On a log grapple's clamp, this part runs from the hinge at the left tine's top down to the claw that holds the wood. It turns with a 30 mm hinge pin, which must be fixed in it, and its inner face stands 45 mm outboard of the tine's centre plane. An 85 mm drive tube passes through it 92 mm below the pin's axis and brings up to 2.5 kN·m. The tine's sole reaches 42 mm inboard of the centre plane, and the claw must pass inside it. Logs 320 to 550 mm thick lie in a round pocket of radius 345, centred 394 mm below the pin and 31 mm behind it. The bark is wet or frozen, and 200 are needed a year.

The hinge end is outboard of the tine and the claw has to be inboard, so the arm is cranked inward and back again. One 15 mm S355 plate, laser cut and bent twice by 27°, does this without a joint. The inside bend radius is 45 mm, three times the thickness. The claw ends up 177 mm further in and clears the sole by 75 mm.

The tip sits 720 mm from the pin, so 2.5 kN·m presses there with 3.5 kN. Below the tube the arm is 100 mm wide and bends with 3,500 × 585 / 25,000 = 82 MPa. The claw stands 177 mm to the side, so the same force also twists the plate by 620 N·m: 620,000 / (0.3 × 100 × 15²) = 92 MPa of shear. Together they give √(82² + 3 × 92²) = 179 MPa, half of the 355 MPa at which S355 yields. At the tube only 7 mm of plate is left on each side, and the welded tube makes up the section.

The claw curves back under the log. Thirteen round gullets, 7.5 mm deep, leave teeth that bite through bark. The pin hole is bored to 30 mm to take the pin's knurl.

CAD program (CadQuery, mm):

```python
"""Left arm. The blank, cranked inward and back again. Its outer face at the pivot is z = 0."""

from math import atan2, cos, degrees, radians, sin, tan
import cadquery as cq


def polar(centre, radius, angle):
    return (centre[0] + radius * cos(radians(angle)), centre[1] + radius * sin(radians(angle)))


def bearing(a, b):
    return degrees(atan2(b[1] - a[1], b[0] - a[0]))


TUBE_D = 85
TUBE_PLAY = 0.4
ARM_T = 15
ARM_W = 100
TORQUE_TUBE_DROP = 92
CRANK_ANGLE, CRANK_R, CRANK_K, CRANK_LINES = 27, 45, 0.43, (214, 604)
CLAW_START, CLAW_BACK_R, CLAW_SWEEP, CLAW_TIP_R = 285, 448, 74, 11
TEETH, TOOTH_PITCH, TOOTH_START, GULLET_R, GULLET_DEPTH = 13, 27, 17.5, 12.5, 7.5
MAIN_D = 30
CRANK_ALLOWANCE = radians(CRANK_ANGLE) * (CRANK_R + CRANK_K * ARM_T)
CRANK_FROM = CRANK_LINES[0] - CRANK_ALLOWANCE / 2
SLANT_L = CRANK_LINES[1] - CRANK_LINES[0] - CRANK_ALLOWANCE
CLAW_BACK = (ARM_W / 2 - CLAW_BACK_R, -CLAW_START)
FLAT_TIP = polar(CLAW_BACK, CLAW_BACK_R - CLAW_TIP_R, -CLAW_SWEEP)
TIP_BEHIND = -ARM_W / 2 - FLAT_TIP[0]
CLAW_FACE_R = (TIP_BEHIND**2 + (FLAT_TIP[1] + CLAW_START) ** 2 - CLAW_TIP_R**2) / (2 * (TIP_BEHIND + CLAW_TIP_R))
CLAW_FACE = (-ARM_W / 2 - CLAW_FACE_R, -CLAW_START)


def arm_blank():
    """The arm in the flat."""
    half, tip_angle = ARM_W / 2, bearing(CLAW_FACE, FLAT_TIP)
    tooth_angle = degrees(TOOTH_PITCH / CLAW_FACE_R)
    gullets = [
        polar(CLAW_FACE, CLAW_FACE_R - GULLET_R + GULLET_DEPTH, -TOOTH_START - i * tooth_angle)
        for i in range(TEETH)
    ]
    return (
        cq.Workplane("XY")
        .moveTo(half, 0)
        .threePointArc((0, half), (-half, 0))
        .lineTo(-half, -CLAW_START)
        .threePointArc(polar(CLAW_FACE, CLAW_FACE_R, tip_angle / 2), polar(CLAW_FACE, CLAW_FACE_R, tip_angle))
        .threePointArc(polar(FLAT_TIP, CLAW_TIP_R, 200), polar(CLAW_BACK, CLAW_BACK_R, -CLAW_SWEEP))
        .threePointArc(polar(CLAW_BACK, CLAW_BACK_R, -CLAW_SWEEP / 2), (half, -CLAW_START))
        .close()
        .extrude(ARM_T)
        .cut(cq.Workplane("XY").pushPoints(gullets).circle(GULLET_R).extrude(ARM_T))
        .cut(cq.Workplane("XY").circle(MAIN_D / 2).extrude(ARM_T))
        .cut(cq.Workplane("XY").center(0, -TORQUE_TUBE_DROP).circle((TUBE_D + TUBE_PLAY) / 2).extrude(ARM_T))
    )


blank = arm_blank()


def stretch(start, length):
    """A length of the blank, moved so that it starts at y = 0."""
    window = cq.Workplane("XY").center(0, -start - length / 2).rect(1000, length).extrude(ARM_T)
    return blank.intersect(window).translate((0, start, 0))


def tilt(angle):
    return cq.Location((0, 0, 0), (1, 0, 0), angle)


def crank(start, hand, place):
    """One bend, up (1) or down (-1), and the place of the flat that follows it."""
    axis = cq.Location((0, 0, CRANK_R + ARM_T if hand > 0 else -CRANK_R))
    middle = place * axis * tilt(-hand * CRANK_ANGLE / 2)
    outline = stretch(start, CRANK_ALLOWANCE).translate((0, CRANK_ALLOWANCE / 2, 0)).faces("<Z").val()
    spread = 2 * tan(radians(CRANK_ANGLE) / 2) / CRANK_ALLOWANCE
    sections = [
        outline.transformGeometry(cq.Matrix([[1, 0, 0, 0], [0, r * spread, 0, 0], [0, 0, 1, -hand * r]])).outerWire()
        for r in (CRANK_R - 5, CRANK_R + ARM_T + 5)
    ]
    wedge = cq.Solid.makeLoft(sections, True)
    bend = (
        cq.Workplane("YZ", origin=(-500, 0, 0))
        .circle(CRANK_R + ARM_T)
        .circle(CRANK_R)
        .extrude(1000)
        .intersect(cq.Workplane(obj=wedge))
    )
    return bend.val().moved(middle), place * axis * tilt(-hand * CRANK_ANGLE) * axis.inverse


upper, slant = crank(CRANK_FROM, 1, cq.Location((0, -CRANK_FROM, 0)))
lower, claw = crank(CRANK_LINES[1] - CRANK_ALLOWANCE / 2, -1, slant * cq.Location((0, -SLANT_L, 0)))
flats = [
    (cq.Location((0, ARM_W, 0)), -ARM_W, ARM_W + CRANK_FROM),
    (slant, CRANK_FROM + CRANK_ALLOWANCE, SLANT_L),
    (claw, CRANK_LINES[1] + CRANK_ALLOWANCE / 2, 200),
]
pivot_flat, slant_flat, claw_flat = [stretch(start, length).val().moved(place) for place, start, length in flats]

result = (
    cq.Workplane(obj=pivot_flat)
    .union(cq.Workplane(obj=upper))
    .union(cq.Workplane(obj=slant_flat))
    .union(cq.Workplane(obj=lower))
    .union(cq.Workplane(obj=claw_flat))
)
```
